Turning at up to 1,450 rpm, this shaft extends a motor shaft rearward to drive two sensors and carries only their drag. Measured from the motor shaft's end face, which is 25 mm across with a bore of 14 mm, 26 mm deep, a 220 g tachogenerator rotor with a 16 mm bore sits from 86 to 121 mm, its M4 set screw at 116 mm; the shaft then passes an 18 mm hole at 123 mm. A coupling with a 10 mm bore starts at 140 mm, with its M4 set screw at 145 mm, and the encoder's own shaft begins at 155 mm. Build 400 a year.

With so little torque to carry, a press fit is enough to join the two shafts. A stub 24 mm long and 14.03 mm across goes into the bore, stops 2 mm short of its bottom, and seats on a shoulder that sets every length behind it.

From the shoulder to 86 mm the shaft is 20 mm thick. That gives about 4,400 N/mm at the tachogenerator rotor, so 220 g there whirls far above the running speed of 24 turns a second. The step down to 16 mm is the rotor's stop. The 10 mm tip ends at 154 mm, 1 mm clear of the encoder shaft.

Both set screws bear on flats about 1 mm deep, so the burr they raise stays below the seat and the hubs come off again. C45 is turned from both ends, the flats are milled, and the seats are ground for true running. Plain ends would leave no centres to grind this 178 mm shaft between, so each end has a 60° centre hole, 2 mm with a 4.25 mm mouth.

The model, in OpenSCAD:

```openscad
// Sensor shaft.

$fn = 96;
eps = 0.01;

LEAD = 0.5;  // lead-in chamfer
SHAFT_END = 538;
STUB_R = 7;
STUB_L = 24;
STUB_PRESS = 0.015;
SENSOR_SHAFT_R = 10;
TACHO_SEAT = 8;
TIP_R = 5;
TIP_AT = 670;
TIP_END = 692;
COVER_END = 620;
TACHO_ROTOR_AT = COVER_END + 4;
SET_SCREW_IN = 5;
// every set screw bears on a flat; the hubs are turned to the flats, wherever these stand
FLAT_DEPTH = 1;
FLAT_L = 18;

// A shaft's outline from [radius, first station, last station], with a lead-in on every outer corner that has room for one.
function stepped(steps) = [
    for (i = [0 : len(steps) - 1])
        let (
            r = steps[i][0], start = steps[i][1], end = steps[i][2],
            before = i > 0 ? steps[i - 1][0] : 0,
            after = i < len(steps) - 1 ? steps[i + 1][0] : 0
        )
        each concat(
            r > before + LEAD ? [[r - LEAD, start], [r, start + LEAD]] : [[r, start]],
            r > after + LEAD ? [[r, end - LEAD], [r - LEAD, end]] : [[r, end]]
        )
];

SENSOR_STEPS = [
    [STUB_R + STUB_PRESS, SHAFT_END - STUB_L, SHAFT_END],
    [SENSOR_SHAFT_R, SHAFT_END, TACHO_ROTOR_AT],
    [TACHO_SEAT - 0.01, TACHO_ROTOR_AT, TIP_AT],
    [TIP_R - 0.01, TIP_AT, TIP_END]
];
// height, stations
SENSOR_FLATS = [
    [TACHO_SEAT - FLAT_DEPTH, TIP_AT - FLAT_L - SET_SCREW_IN, TIP_AT],
    [TIP_R - FLAT_DEPTH, TIP_END - FLAT_L, TIP_END]
];
// 60 degree centre hole: radius, depth
SENSOR_CENTRE = [[0, -eps], [2.125, -eps], [2.125, 0], [1, 1.125 * sqrt(3)], [1, 4], [0, 4.6]];

module flat(height, start, end) {
    translate([height, -SENSOR_SHAFT_R - eps, start])
        cube([SENSOR_SHAFT_R - height + eps, 2 * (SENSOR_SHAFT_R + eps), end - start + eps]);
}

module centre_hole(end, inward) {
    rotate_extrude()
        polygon([for (p = SENSOR_CENTRE) [p[0], end + inward * p[1]]]);
}

// the piece's z = 0 lies at the station SHAFT_END
translate([0, 0, -SHAFT_END])
    difference() {
        rotate_extrude()
            polygon(concat([[0, SHAFT_END - STUB_L]], stepped(SENSOR_STEPS), [[0, TIP_END]]));

        for (f = SENSOR_FLATS)
            flat(f[0], f[1], f[2]);

        // the seats are ground between these centres
        centre_hole(SHAFT_END - STUB_L, 1);
        centre_hole(TIP_END, -1);
    }
```
